- This side wall closes the delivery end of a crate washer's conveyor trough and holds one head-shaft bearing.
- Datum: y 0 at the hood end of the wall, z 0 on the frame rail, x 0 at the wall's outer face, inward positive.
- The rail is a 50 mm tube with 2 mm corner radii, from x −2 to 48. The next wall butts at y 0 and the end panel at y 848. The table top is at z 240.
- A hood post stands on the table edge from y 0 to 100.
- Table covers are held by M6 screws at x 21, y 324.5 and 624.5, into a tapped bar 20 wide and 6 thick under the edge.
- Shaft axis: y 613, z 133. Shaft 40 mm, with keys 3 mm proud, passed through from outside. The flange bearing outside has four M10 bolts on an 83 mm square; a 5 mm backing plate inside, which stands on the rail and is welded to it, has 11 mm holes.
- Bearing load: 2.0 kN toward y 0.
- Cold rinse water inside, with traces of alkali.
- 40 a year.

The wall has to keep spray in, give the covers a firm edge and let a bearing be bolted through it. One sheet of 1.5 mm stainless 304, laser-cut and folded, does all three and resists the alkali.

The web is 240 mm high. Its outer face stands 2 mm inside the rail's, on the flat of the tube, where it can be welded. The top folds inward by 36 mm and ends in a 15 mm lip that stiffens the edge. The tapped bar fits beneath, with 9.5 mm to the web and 3.5 mm to the lip. Two 6.6 mm holes take the cover screws.

The keys' corners reach 23.8 mm from the shaft's axis, so its hole is 50 mm. The bearing's bolt holes are 12 mm, wider than the backing plate's 11 mm. The bolts therefore bear on the 5 mm plate first, and the thin wall is only clamped between plate and bearing.

The part in build123d (millimetres):

```python
"""Far exit wall."""

from collections import namedtuple
from build123d import *

SIDES = (1, -1)  # pump side, far side
CORNERS = [(1, -1), (1, 1), (-1, 1), (-1, -1)]
T = 1.5  # skin sheet; every fold has an inside radius of one thickness
CLEAR = {5: 5.5, 6: 6.6, 8: 9, 10: 11, 16: 17.5}  # ISO 273 clearance holes
SLIP = 0.2  # round a pipe that is welded into a hole
HALF = 800
LENGTH = 6040  # the exit table is as long as the loading table
TUBE, TUBE_WALL = 50, 2
DECK_Z, UNDER_Z = 180, 710  # top of the low rails, underside of the top rails
BED_Z = UNDER_Z + TUBE
PUMPS = [(980, 800), (980, 2320), (1080, 4855)]
PumpSize = namedtuple("PumpSize", "sleeve_d sleeve_h rod foot corner bolt port cowl motor_h")
WASH_PUMP = PumpSize(sleeve_d=200, sleeve_h=252, rod=88, foot=103, corner=28, bolt=110, port=160, cowl=121, motor_h=380)
RINSE_PUMP = PumpSize(sleeve_d=232, sleeve_h=282, rod=103, foot=120, corner=34, bolt=128, port=180, cowl=129, motor_h=392)
PUMP_SIZES = [WASH_PUMP, WASH_PUMP, RINSE_PUMP]
PORT_H = 105
PORT_Z = DECK_Z + PORT_H
FLANGE_T = 16
FLANGE_NECK = 10
GASKET = 2
SKIN = HALF - TUBE_WALL
TABLE_Z = 1000
SILL_X, SILL_LIP = 762, 15
COVER_L, COVER_SCREW_X, COVER_SCREW_PITCH = 747, 777, 300
COVER_Y = [TUBE_WALL + COVER_L / 2, LENGTH - TUBE_WALL - COVER_L / 2]
HOOD_Y0, PORTAL, DOOR_PITCH, DOORS = 750, 100, 1085, 4  # the far side has the same doors
HOOD_Y1 = HOOD_Y0 + 2 * PORTAL + DOORS * DOOR_PITCH
DOOR_Y = [HOOD_Y0 + PORTAL + (k + 0.5) * DOOR_PITCH for k in range(DOORS)]
SPLASH_Y = [y + DOOR_PITCH / 2 for y in DOOR_Y[:-1]]
WALL_Y = [TUBE_WALL, HOOD_Y0 + PORTAL, *SPLASH_Y, HOOD_Y1 - PORTAL, LENGTH - TUBE_WALL]  # a sheet to each table and bay, butt-welded under the doors' gaps and ground flush
INTERLOCK_AT = (650, 860)
INTERLOCK_SCREW = 38
INTERLOCK_NECK = 32
HEAD_Y = 5803
SHAFT_Z = 893
UCF_BOLT = 41.5
UCF_HOLE = 12
SHAFT_HOLE = 50
PIPE_D = 57
ELBOW_R = 76
TEE_C = 64
PIPE_Z = 915
NECK_Y = [size.port + GASKET + FLANGE_T + FLANGE_NECK for size in PUMP_SIZES]  # from a pump's axis
RISER_Y = [y + neck + ELBOW_R for (x, y), neck in zip(PUMPS, NECK_Y)]
RISER_L = PIPE_Z - PORT_Z - 2 * ELBOW_R
RUN_L = 650
RUN_Y = [y + ELBOW_R for y in RISER_Y[:2]]
FLUSH_Y = RUN_Y[0] + RUN_L + TEE_C
FEED_Y = [FLUSH_Y + TEE_C + ELBOW_R, RUN_Y[1] + RISER_L + ELBOW_R, 3600]


def across(y=0):
    """The plane at y, with x and z as its own axes; it looks toward the loading end."""
    return Plane.XZ.offset(-y)


def along(x=0):
    """The plane at x, with y and z as its own axes."""
    return Plane.YZ.offset(x)


def level(z=0):
    return Plane.XY.offset(z)


def boss(plane, d, length, at=((0, 0),), bore=0, mode=Mode.ADD):
    with BuildSketch(plane) as s:
        with Locations(*at):
            Circle(d / 2)
            if bore:
                Circle(bore / 2, mode=Mode.SUBTRACT)
    extrude(s.sketch, amount=length, dir=plane.z_dir, mode=mode)


def drill(plane, d, depth, at=((0, 0),)):
    boss(plane, d, depth, at, mode=Mode.SUBTRACT)


def folded(plane, line, length, t=T, radii=()):
    """Folded sheet: line follows one face, and the metal lies to its left."""
    face = [Vector(p) for p in line]
    ways = [(b - a).normalized() for a, b in zip(face, face[1:])]
    lefts = [Vector(-w.Y, w.X) for w in ways]
    back = [p + (a + b) * (t / (1 + a.dot(b))) for p, a, b in zip(face, lefts[:1] + lefts, lefts + lefts[-1:])]
    with BuildSketch(plane) as s:
        Polygon(*face, *back[::-1], align=None)
        for k, radius in enumerate(radii or [t] * (len(line) - 2), 1):
            outer, inner = (face[k], back[k]) if ways[k - 1].cross(ways[k]).Z > 0 else (back[k], face[k])
            fillet(s.vertices().sort_by_distance(inner)[0], radius)
            fillet(s.vertices().sort_by_distance(outer)[0], radius + t)
    extrude(s.sketch, amount=length, dir=plane.z_dir)


def square(a, b=None):
    return [(i * a, j * (a if b is None else b)) for i, j in CORNERS]


side = -1
sheet = 5

y0, y1 = WALL_Y[sheet:sheet + 2]
high, sill = TABLE_Z - BED_Z, side * (SILL_X - SKIN)
holes = [(SHAFT_HOLE, HEAD_Y, SHAFT_Z)] + [(UCF_HOLE, HEAD_Y + a, SHAFT_Z + b) for a, b in square(UCF_BOLT)]
if side > 0:
    holes += [(INTERLOCK_NECK + 0.5, *INTERLOCK_AT)] + [(CLEAR[6], INTERLOCK_AT[0] + s * INTERLOCK_SCREW, INTERLOCK_AT[1]) for s in SIDES]
    holes += [(PIPE_D + SLIP, y, PIPE_Z) for y in FEED_Y]
with BuildPart() as p:
    folded(across(y1 - y0), [(0, 0), (0, high), (sill, high), (sill, high - SILL_LIP)][::side], y1 - y0)
    for y in COVER_Y:
        if y0 < y < y1:
            drill(level(high), CLEAR[6], -T, [(side * (COVER_SCREW_X - SKIN), y - y0 + s * COVER_SCREW_PITCH / 2) for s in SIDES])
    for d, y, z in holes:
        if y0 < y < y1:
            drill(along(), d, -side * T, [(y - y0, z - BED_Z)])

result = p.part
```
